The front cover of a drone's camera pod clamps the camera, protects its lens and carries the pod's pivot screws. Origin: the lens axis at the front face of the camera's board, z toward the scene. The board is 12.4 mm wide and runs from y = -9.0 to 7.5; the lens barrel is 8.2 mm across and its glass ends at z = 6.8. Behind, a holder supports the board and offers four screw bosses at (±5.4, 6.3) and (±5.4, -7.6), whose fronts lie at z = 3.05 and can spring forward by 0.15 mm; the screws are 1.2 mm with 1.8 mm heads. Thread-forming 1.4 mm pivot screws enter from both sides at y = 3.5, z = 1.7, through cheeks 14.0 mm apart. A crash loads the pod with 13 N, and a 2 g filter may sit in front. Make 20,000 a year; apart from small spots, sections under 0.65 mm don't fill.

Clamping a camera without threads is the main task. The cover is a nylon cup, 14 x 18 mm in front with 0.68 mm walls, just over what fills.

Inside, four posts of 1.2 mm end 0.03 mm beyond the board's front face, so they press on it. The seats for the holder's bosses lie at z = 3.2, 0.15 mm ahead of them. The screws pull the bosses forward until they seat, and this spring keeps the board tight. The screw heads are sunk in pockets with 0.9 mm of nylon under them.

Two lugs, 2.8 mm wide, thicken the sides for the pivot screws and have 1.1 mm pilot holes made by side pins. The rest pulls along the line of sight.

A ring 10.2 mm across surrounds the lens. It stands 0.2 mm beyond the glass, so a flat surface touches the ring first. Its 8.6 mm bore leaves 0.2 mm round the barrel.

CAD program (FreeCAD, mm):

```python
"""Camera bezel. Here z = 0 is the cover's front face, behind the ring; it lies 5.2 mm ahead of the front face of the camera's board."""

import math
import FreeCAD as App
import Part
from FreeCAD import Vector

DRAFT = 0.7  # degrees, on all mouldings
SLOPE = math.tan(math.radians(DRAFT))
BEZEL_HALF, BEZEL_TOP, BEZEL_FOOT, BEZEL_DEEP = 7, 8.2, -9.8, 4
RING_D, RING_BORE, RING_H, CHIN_HALF, CHIN_DEEP = 10.2, 8.6, 1.8, 3.7, 0.9
BEZEL_SCREWS = [(x, y) for x in (-5.4, 5.4) for y in (6.3, -7.6)]
BEZEL_SEAT, BOSS_Z, BEZEL_WALL = -1.1, -2, 0.68
PIVOT_Y = 3.5
PIVOT_Z = -3.5
PIVOT_LUG = 2.8
PIVOT_PILOT = 1.1
LENS_D = 8.2
SENSOR_Z = (-7.2, -5.2)
HOLDER_OPEN = (-6.2, 5)
CAMERA_PLAY = 0.1
CAMERA_POSTS, POST_D, POST_NIP = [(5.2, PIVOT_Y), (5.2, -4.7)], 1.2, 0.03  # the bezel presses the board onto the ledges
CREASE = 0.001  # radius of a notch's inner corners where their draft begins


def outline(points, radii, z, less=0):
    """A wire at z around an anticlockwise polygon, each corner rounded by its radius; less draws it inward."""
    corners = []
    for i, r in enumerate(radii):
        before = Vector(*points[i - 1], 0)
        point = Vector(*points[i], 0)
        after = Vector(*points[(i + 1) % len(points)], 0)
        u = (point - before).normalize()
        v = (after - point).normalize()
        turn, spread = u.cross(v).z, 1 + u.dot(v)
        corner = Vector(point.x - less * (u.y + v.y) / spread, point.y + less * (u.x + v.x) / spread, z)
        if r:
            r -= math.copysign(less, turn)
            reach = r * abs(turn) / spread
            centre = corner + (v - u) * (r / abs(turn))
            middle = centre + (corner - centre).normalize() * r
            corners.append([corner - u * reach, middle, corner + v * reach])
        else:
            corners.append([corner])
    edges = []
    for corner, following in zip(corners, corners[1:] + corners[:1]):
        if len(corner) == 3:
            edges.append(Part.Arc(*corner).toShape())
        edges.append(Part.LineSegment(corner[-1], following[0]).toShape())
    return Part.Wire(edges)


def oblong(x0, x1, y0, y1):
    return [(x0, y0), (x1, y0), (x1, y1), (x0, y1)]


def tapered(points, radii, z0, z1):
    """A plan at z0, drawn out to z1 and narrowing on its way."""
    return Part.makeLoft([outline(points, radii, z0), outline(points, radii, z1, abs(z1 - z0) * SLOPE)], True, True)


def drafted(x0, x1, y0, y1, z0, z1):
    return tapered(oblong(x0, x1, y0, y1), [0] * 4, z0, z1)


def peg(x, y, d, z0, z1):
    """A round of diameter d at z0, which narrows toward z1."""
    deep = abs(z1 - z0)
    return Part.makeCone(d / 2, d / 2 - deep * SLOPE, deep, Vector(x, y, z0), Vector(0, 0, z1 - z0))


def both_sides(part):
    return [part, part.mirror(Vector(0, 0, 0), Vector(1, 0, 0))]


def bezel_plan(less):
    """A notch in the chin, and the same in the brow."""
    half, foot, top = BEZEL_HALF - less, BEZEL_FOOT + less, BEZEL_TOP - less
    wide, narrow = CHIN_HALF + 0.3 + less * 0.6, CHIN_HALF - 0.3 + less * 0.6
    side = [(narrow, foot + CHIN_DEEP), (wide, foot), (half, foot), (half, top), (wide, top), (narrow, top - CHIN_DEEP)]
    corner = max(0.8 - less, 0.2)
    points = side + [(-x, y) for x, y in side[::-1]]
    radii = [CREASE, 0, corner, corner, 0, CREASE] * 2
    return points[1:] + points[:1], radii[1:] + radii[:1]


def holder_bosses(foot, top, more=0):
    """The holder's four screw bosses, or with more the room for them in the bezel."""
    inner, outer = LENS_D / 2 + 2 * CAMERA_PLAY - more, BEZEL_HALF - 0.05 + 4 * more
    ends = (BEZEL_FOOT + BEZEL_WALL + CAMERA_PLAY, HOLDER_OPEN[0] - CAMERA_PLAY), (HOLDER_OPEN[1] + CAMERA_PLAY, BEZEL_TOP - BEZEL_WALL - CAMERA_PLAY)
    return [boss for y0, y1 in ends for boss in both_sides(drafted(inner, outer, y0 - more, y1 + more, foot, top))]


def bezel_room():
    room = tapered(*bezel_plan(BEZEL_WALL), -BEZEL_DEEP - 1, -0.8)
    for x, y in BEZEL_SCREWS:
        long = 5.6 if y > 0 else 7.2
        middle = y + (1.2 if y > 0 else 0)
        room = room.cut(Part.makeBox(4.4, long, 3, Vector(x * 1.06 - 2.2, middle - long / 2, BOSS_Z)))
    return room.multiFuse(holder_bosses(-BEZEL_DEEP - 0.5, BOSS_Z, CAMERA_PLAY)).removeSplitter()


def make_camera_bezel():
    bezel = tapered(*bezel_plan(0), -BEZEL_DEEP, 0)

    # The ring, with a hollow flank of radius 2.5
    start, end = Vector(BEZEL_HALF - 0.3, 0, 0), Vector(RING_D / 2, 0, RING_H - 0.3)
    chord = end - start
    sagitta = 2.5 - math.sqrt(2.5 ** 2 - (chord.Length / 2) ** 2)
    middle = (start + end) * 0.5 + Vector(-chord.z, 0, chord.x).normalize() * sagitta
    flank = Part.Arc(start, middle, end).toShape()
    rest = Part.makePolygon([end, Vector(RING_D / 2 - 0.3, 0, RING_H), Vector(0, 0, RING_H), Vector(0, 0, 0), start])
    profile = Part.Face(Part.Wire([flank] + rest.Edges))
    ring = profile.revolve(Vector(0, 0, 0), Vector(0, 0, 1), 360)
    bezel = bezel.fuse(ring).removeSplitter()
    bezel = bezel.cut(bezel_room())

    # Two ribs at each side end in posts on the camera's board; the upper is the lug for the pivot screw
    ribs = []
    for (x, y), wide in zip(CAMERA_POSTS, (PIVOT_LUG + 0.1, POST_D + 0.2)):
        ribs += both_sides(drafted(LENS_D / 2 + CAMERA_PLAY, BEZEL_HALF - 0.2, y - wide / 2, y + wide / 2, -0.4, -BEZEL_DEEP))
        ribs += both_sides(peg(x, y, POST_D, -BEZEL_DEEP, SENSOR_Z[1] - POST_NIP))
    ribs += both_sides(drafted(LENS_D / 2 + 0.15, BEZEL_HALF, PIVOT_Y - PIVOT_LUG / 2, PIVOT_Y + PIVOT_LUG / 2, -BEZEL_DEEP, SENSOR_Z[1] + 0.2))
    for rib in ribs:
        bezel = bezel.fuse(rib)
    bezel = bezel.removeSplitter()

    bezel = bezel.cut(Part.makeCylinder(RING_BORE / 2, 6, Vector(0, 0, -3)))
    for x, y in BEZEL_SCREWS:
        bezel = bezel.cut(Part.makeCylinder(0.65, 4, Vector(x, y, BEZEL_SEAT - 2)))
        middle = y + (0.9 if y < 0 else 0)
        half = 1.9 if y < 0 else 1
        seat = outline(oblong(x - 1, x + 1, middle - half, middle + half), [0.4 if y < 0 else 0.9] * 4, BEZEL_SEAT)
        bezel = bezel.cut(Part.Face(seat).extrude(Vector(0, 0, 3)))
    pilot = Part.makeCylinder(PIVOT_PILOT / 2, 2 * BEZEL_HALF + 2, Vector(-BEZEL_HALF - 1, PIVOT_Y, PIVOT_Z), Vector(1, 0, 0))
    return bezel.cut(pilot).removeSplitter()


result = make_camera_bezel()
Part.show(result)
```
